- The largest of three chainrings on a bicycle crank: 42 teeth for 1/2 x 3/32 inch chain, 7.3 mm wide. A derailleur pushes the chain up onto it from the middle ring.
- Datum: spindle axis; z = 0 is the front of four spokes at 45°, 135°, 225° and 315° from the arm, positive outboard.
- Fixing: to the spokes' fronts, by 5.3 mm holes at radius 55.5 mm.
- Teeth centred at z = 6.9.
- A chain on the middle ring is centred at z = -1.1 and leans up to 2° toward this ring; it must run free.
- A plastic cover fills the space inside radius 48 mm.
- Optional guard: four M5 screws at radius 72.5 mm, at 45°, 130°, 225° and 310°.
- Load: 3,000 N of chain pull, 255 N m, repeated.
- Rain and grit. The whole crank may weigh 1.25 kg, so spare steel counts.
- 300,000 a year.

The teeth must stand well outboard of the spokes. Dishing the sheet does this without spacers: a 45° cone drops inward to four flat tabs. The ring is blanked and pressed from 2.28 mm C45 strip, then hardened for tooth wear and painted.

The centre is open to radius 65.7 mm between the tabs, which saves about 60 g against a ring that runs in to the cover. The pull then bends the rim most where the tabs join it, so each root has a 12 mm blend.

For shifting, a band inside the teeth is sunk 1.2 mm toward the middle ring, which leaves 2.0 mm beside a straight chain there. Ramps rise 0.75 mm from the band. Four square catches stand 1.3 mm behind the rim and lift a link plate. Coined facets on many tooth flanks let the chain on and off.

Teeth are coined to 2.04 mm, with tips bevelled to 0.8 mm. The guard's holes sit on flat lands at rim height.

The part in FreeCAD (millimetres):

```python
"""Outer ring. 42 teeth, riveted to the front of the spokes."""

import FreeCAD as App
import Part
from FreeCAD import Vector
from math import acos, atan2, cos, degrees, hypot, pi, radians, sin, tan

SPOKES = (45, 135, 225, 315)
CHAIN_PITCH, ROLLER_D = 12.7, 7.75
SEAT_R, FLANK_ANGLE = 4, 24  # roller seat to ISO 606
SEAT_FLAT, ROOT_RELIEF = 0.6, 0.15  # backlash between a gap's two seats; the relief keeps a working roller on the pitch circle
SHEET = 2.28
RING_STEP = 8  # between tooth planes
TOOTH_COIN, TIP_BEVEL = 7.4, 3  # over these lengths the teeth are coined thinner, and their tips bevelled
TOOTH_THICKNESS, TIP_THICKNESS = 2.04, 0.8
TAB_ROUND = 2.5
RAMP_SLOPE = 37  # all shallow steps have this one slope, and no radii
RING_MARGIN = 5  # the pressed faces run on past the tooth tips
OUTER_TEETH, OUTER_TIP_R, OUTER_GAP_AT = 42, 86.8, 2
RIM_R, CONE_R, BAND_R = 77, 60.2, (66, 76)
BAND_DEPTH, RAMP_HEIGHT = 1.2, 0.75  # the band clears a chain that runs from the middle ring to the smallest sprocket
CONE_SLOPE, CONE_BEND_R = 45, 1.4
RAMPS = [(35.5, 58.5, 32.5, 68), (70, 79.5, 70, 79.5), (87, 109.5, 84, 118.5), (144, 155, 143.5, 159.5), (166, 185.5, 166, 185)]
OPENING_R, TAB_R, LUG_R = 65.7, 53.8, 5.8
TAB_ANGLES = (22, 32)  # half a tab, at its inner edge and at its root
TAB_ROOT_R = 12  # the chain's pull bends the rim most at the tabs' roots, so all have one wide blend
GUARD_R, GUARD_D, GUARD_LAND_R, GUARD_AT = 72.5, 5.3, 4.2, (45, 130, 225, 310)
DIMPLE_R, DIMPLE_D, DIMPLE_DEPTH, DIMPLE_AT = 71.5, 3.2, 0.5, (52, 103, 232, 283)
CATCH_R, CATCH_SIDE, CATCH_ROUND, CATCH_TURN, CATCH_AT = 78.2, 3.5, 0.8, -36, (61.5, 113, 241.5, 293)  # turned to lie along the climbing chain
CATCH_DEPTH = 1.3  # pushed into a square die: the ledge stands proud of the ring's back and gets under a link plate
CATCH_PUNCH_SIDE, CATCH_PUNCH_DRAFT, CATCH_DIE_DRAFT = 2.4, 45, 5
FACET_DEPTH, FACET_LENGTH, FACET_OUT, FACET_ACROSS = 0.9, 8, 2.4, 4  # out and across from the roller seat's centre
FACET_GAPS = {-1: (0, 1, 2, 3, 4, 5, 7, 8, 9, 10, 11, 12, 17, 18, 19, 20), 1: (12, 13, 14)}  # side: the gaps of a half turn with a facet
OUTER_RIVET_R = 55.5
OUTER_RIVET_D = 5.3


def polar(r, angle):
    return Vector(r * cos(radians(angle)), r * sin(radians(angle)), 0)


def slope(angle):
    return tan(radians(angle))


def turned(body, angle):
    return body.rotated(Vector(0, 0, 0), Vector(0, 0, 1), angle)


def line(start, end):
    return Part.LineSegment(start, end).toShape()


def arc(start, centre, end):
    """The shorter arc from start to end."""
    middle = ((start - centre) + (end - centre)).normalize() * (start - centre).Length
    return Part.Arc(start, centre + middle, end).toShape()


def polygon(corners):
    return Part.Face(Part.makePolygon([*corners, corners[0]]))


def rounded(corners, radii):
    """A closed outline with a radius at each corner."""
    bends = []
    for k, (corner, radius) in enumerate(zip(corners, radii)):
        back = (corners[k - 1] - corner).normalize()
        ahead = (corners[(k + 1) % len(corners)] - corner).normalize()
        half = back.getAngle(ahead) / 2
        centre = corner + (back + ahead).normalize() * (radius / sin(half))
        reach = radius / tan(half)
        bends.append((corner + back * reach, centre, corner + ahead * reach))
    edges = []
    for k, (start, centre, end) in enumerate(bends):
        edges += [line(bends[k - 1][2], start), arc(start, centre, end)]
    return Part.Wire(edges)


def inset(corners, distance):
    """The corners of a counterclockwise outline, with all its sides moved inward."""
    moved = []
    for k, corner in enumerate(corners):
        u = (corner - corners[k - 1]).normalize()
        v = (corners[(k + 1) % len(corners)] - corner).normalize()
        moved.append(corner + (v - u) * (distance / u.cross(v).z))
    return moved


def frustum(foot, height):
    """A step with sloping sides, up or down from its foot."""
    top = [p + Vector(0, 0, height) for p in inset(foot, abs(height) / slope(RAMP_SLOPE))]
    sides = [polygon([foot[k - 1], foot[k], top[k], top[k - 1]]) for k in range(len(foot))]
    return Part.makeSolid(Part.makeShell([polygon(foot), polygon(top), *sides]))


def root_radius(teeth):
    return CHAIN_PITCH / sin(pi / teeth) / 2 - ROLLER_D / 2 - ROOT_RELIEF


def toothed_disc(teeth, tip_r, gap_at):
    """A sprocket's outline: a star whose feet are rounded to roller seats and whose points are rounded to the tip circle."""
    root, foot = root_radius(teeth), SEAT_FLAT / 2 + SEAT_R * slope(45 - FLANK_ANGLE / 2)
    flank, half_tooth = radians(FLANK_ANGLE), radians(FLANK_ANGLE - 180 / teeth)
    point = (root - foot / tan(flank)) * sin(flank) / sin(half_tooth)
    foot_r, foot_angle = hypot(root, foot), degrees(atan2(foot, root))
    corners = [(foot_r, -foot_angle), (foot_r, foot_angle), (point, 180 / teeth)]
    star = [polar(r, gap_at + k * 360 / teeth + angle) for k in range(teeth) for r, angle in corners]
    tip_round = (point - tip_r) / (1 / sin(half_tooth) - 1)
    return Part.Face(rounded(star, [SEAT_R, SEAT_R, tip_round] * teeth))


def dish(profile, tip_r, skin):
    """All that lies behind a dished ring's front (skin = 0) or back (skin = SHEET). The teeth are coined thinner, and their tips bevelled."""
    rim, edge = profile[-1][1], tip_r + RING_MARGIN
    start, inward = tip_r - TOOTH_COIN, 1 if skin else -1
    thinning = (SHEET - TOOTH_THICKNESS) / 2
    past_tip = thinning + (TOOTH_THICKNESS - TIP_THICKNESS) / 2 * (TIP_BEVEL + 0.3) / TIP_BEVEL
    creep, floor = skin * slope(RAMP_SLOPE / 2), -20 - skin
    depths = [(start, 0), (start + 0.5, thinning), (tip_r - TIP_BEVEL, thinning), (tip_r + 0.3, past_tip), (edge, past_tip)]
    face = [(0, profile[0][1] - skin)]
    face += [(r + creep, z - skin) for r, z in profile]
    face += [(r, rim - skin + inward * depth) for r, depth in depths]
    section = polygon([Vector(r, 0, z) for r, z in [(0, floor), (edge, floor), *face[::-1]]])
    return section.revolve(Vector(0, 0, 0), Vector(0, 0, 1), 360)


def ramp_foot(start, end, outer_start, outer_end):
    """The outline of a shift ramp, drawn on past both edges of the band."""
    a, d = (polar(BAND_R[0], angle) for angle in (start, end))
    b, c = (polar(BAND_R[1], angle) for angle in (outer_start, outer_end))
    return [
        a + (a - b) * 0.3,
        b + (b - a) * 0.5,
        polar(RIM_R + 6, (outer_start + outer_end) / 2),
        c + (c - d) * 0.5,
        d + (d - c) * 0.3,
        polar(CONE_R - 2, (start + end) / 2),
    ]


def facet_punches():
    """Coined facets on the outer ring's tooth flanks, which let the chain on and off."""
    run = FACET_DEPTH / slope(RAMP_SLOPE)
    x, y = FACET_LENGTH / 2, (1 + 2 * run) / 2
    punch = frustum([Vector(-x, -y, 0), Vector(x, -y, 0), Vector(x, y, 0), Vector(-x, y, 0)], -FACET_DEPTH)
    seat = Vector(root_radius(OUTER_TEETH) + SEAT_R, 0, RING_STEP)
    flank = {
        side: turned(punch.translated(Vector(FACET_OUT, side * FACET_ACROSS, 0)), side * FLANK_ANGLE).translated(seat)
        for side in FACET_GAPS
    }
    return [turned(flank[side], half + OUTER_GAP_AT + gap * 360 / OUTER_TEETH)
            for side, gaps in FACET_GAPS.items() for gap in gaps for half in (0, 180)]


def land_outline(r, z):
    """A slot that runs outward from the guard's hole."""
    a, b = GUARD_R, GUARD_R + 2.4
    return Part.Wire([
        Part.Arc(Vector(b, -r, z), Vector(b + r, 0, z), Vector(b, r, z)).toShape(),
        line(Vector(b, r, z), Vector(a, r, z)),
        Part.Arc(Vector(a, r, z), Vector(a - r, 0, z), Vector(a, -r, z)).toShape(),
        line(Vector(a, -r, z), Vector(b, -r, z)),
    ])


def catch_outline(side, radius, z):
    corners = [Vector(x * side / 2, y * side / 2, z) for x, y in ((1, 1), (-1, 1), (-1, -1), (1, -1))]
    return rounded(corners, [radius] * 4)


def outer_form(skin):
    """The outer ring's pressed face: sunk band, shift ramps, guard lands, dimples, catches and the cone down to the tabs."""
    band, run = RING_STEP - BAND_DEPTH, BAND_DEPTH / slope(RAMP_SLOPE)
    creep, cone_r = skin * slope(RAMP_SLOPE / 2), CONE_R + skin * slope(CONE_SLOPE / 2)
    form = dish([(RIM_R - run, band), (RIM_R, RING_STEP)], OUTER_TIP_R, skin)
    form = turned(form, CATCH_AT[0])  # its seam falls in a catch

    raised = []
    for ramp in RAMPS:
        step = frustum(inset(ramp_foot(*ramp), creep), RAMP_HEIGHT).translated(Vector(0, 0, band - skin))
        raised += [step, turned(step, 180)]

    land_r = GUARD_LAND_R - creep
    land = Part.makeLoft([land_outline(land_r + run, 0), land_outline(land_r, BAND_DEPTH)], True, True)
    land = land.translated(Vector(0, 0, band - skin))
    raised += [turned(land, angle) for angle in GUARD_AT]
    form = form.multiFuse(raised)

    bend_r = CONE_BEND_R + skin
    bend = bend_r * slope(CONE_SLOPE / 2)  # from the cone's corner to the ends of its bend
    bend_end = polar(bend, CONE_SLOPE)
    points = [
        Vector(0, 0, 0),
        Vector(cone_r - bend, 0, 0),
        Vector(cone_r + bend_end.x, 0, bend_end.y),
        Vector(cone_r + RING_STEP / slope(CONE_SLOPE), 0, RING_STEP),
        Vector(0, 0, RING_STEP),
    ]
    section = Part.Wire([
        line(points[0], points[1]),
        arc(points[1], Vector(cone_r - bend, 0, bend_r), points[2]),
        line(points[2], points[3]),
        line(points[3], points[4]),
        line(points[4], points[0]),
    ])
    cone = Part.Face(section).revolve(Vector(0, 0, 0), Vector(0, 0, 1), 360).translated(Vector(0, 0, SHEET - skin))
    sunk = [turned(cone, SPOKES[0] + 40)]  # its seam falls between two tabs

    dimple = Part.makeCone(DIMPLE_D / 2 - DIMPLE_DEPTH + creep, DIMPLE_D / 2 + creep, DIMPLE_DEPTH)
    for angle in DIMPLE_AT:
        sunk.append(dimple.translated(polar(DIMPLE_R, angle) + Vector(0, 0, band + RAMP_HEIGHT - skin - DIMPLE_DEPTH)))

    side, draft = (CATCH_SIDE, CATCH_DIE_DRAFT) if skin else (CATCH_PUNCH_SIDE, CATCH_PUNCH_DRAFT)
    height = CATCH_DEPTH + 0.2
    spread = height * slope(draft)
    bottom = catch_outline(side, CATCH_ROUND, 0)
    top = catch_outline(side + 2 * spread, CATCH_ROUND + spread, height)
    catch = Part.makeLoft([bottom, top], True, True)
    for angle in CATCH_AT:
        place = polar(CATCH_R, angle) + Vector(0, 0, RING_STEP - skin - CATCH_DEPTH)
        sunk.append(turned(catch, angle + CATCH_TURN).translated(place))

    if not skin:
        sunk += facet_punches()
    return form.cut(sunk)


def outer_opening():
    """The open centre of the outer ring, with four tabs and their rivet lugs."""
    tip, root = TAB_ANGLES
    centre, rivet = Vector(0, 0, 0), Vector(OUTER_RIVET_R, 0, 0)
    flank_start = polar(TAB_R, tip)
    along = (polar(OPENING_R, root) - flank_start).normalize()
    normal = Vector(along.y, -along.x, 0)  # from the tab's flank into the tab
    flank_r, flank_angle = normal.dot(flank_start), degrees(atan2(normal.y, normal.x))

    # Centres of the blends at the lug, the tab's inner corner and its root
    lug_r, tip_r, root_r = TAB_R - TAB_ROUND, TAB_R + TAB_ROUND, OPENING_R - TAB_ROOT_R
    lug_angle = degrees(acos((lug_r**2 + OUTER_RIVET_R**2 - (LUG_R + TAB_ROUND)**2) / (2 * lug_r * OUTER_RIVET_R)))
    tip_angle = flank_angle + degrees(acos((flank_r + TAB_ROUND) / tip_r))
    root_angle = flank_angle + degrees(acos((flank_r - TAB_ROOT_R) / root_r))
    lug_centre, tip_centre, root_centre = polar(lug_r, lug_angle), polar(tip_r, tip_angle), polar(root_r, root_angle)

    lug_end = rivet + (lug_centre - rivet) * (LUG_R / (LUG_R + TAB_ROUND))
    tip_end = tip_centre - normal * TAB_ROUND
    root_start = root_centre + normal * TAB_ROOT_R
    half = [
        arc(lug_end, lug_centre, polar(TAB_R, lug_angle)),
        arc(polar(TAB_R, lug_angle), centre, polar(TAB_R, tip_angle)),
        arc(polar(TAB_R, tip_angle), tip_centre, tip_end),
        line(tip_end, root_start),
        arc(root_start, root_centre, polar(OPENING_R, root_angle)),
    ]
    quarter = [
        *[edge.mirror(centre, Vector(0, 1, 0)) for edge in half[::-1]],
        arc(Vector(lug_end.x, -lug_end.y, 0), rivet, lug_end),
        *half,
        arc(polar(OPENING_R, root_angle), centre, polar(OPENING_R, 90 - root_angle)),
    ]
    return Part.Face(Part.Wire([turned(edge, spoke) for spoke in SPOKES for edge in quarter]))


holes = [Part.makeCylinder(OUTER_RIVET_D / 2, 30, polar(OUTER_RIVET_R, angle)) for angle in SPOKES]
holes += [Part.makeCylinder(GUARD_D / 2, 30, polar(GUARD_R, angle)) for angle in GUARD_AT]
outline = toothed_disc(OUTER_TEETH, OUTER_TIP_R, OUTER_GAP_AT).extrude(Vector(0, 0, 30))
outline = outline.cut([outer_opening().extrude(Vector(0, 0, 30)), *holes]).translated(Vector(0, 0, -15))

# The sheet between the form's front and back, trimmed to the outline
result = outer_form(0).cut(outer_form(SHEET)).common(outline).removeSplitter()
Part.show(result)
```
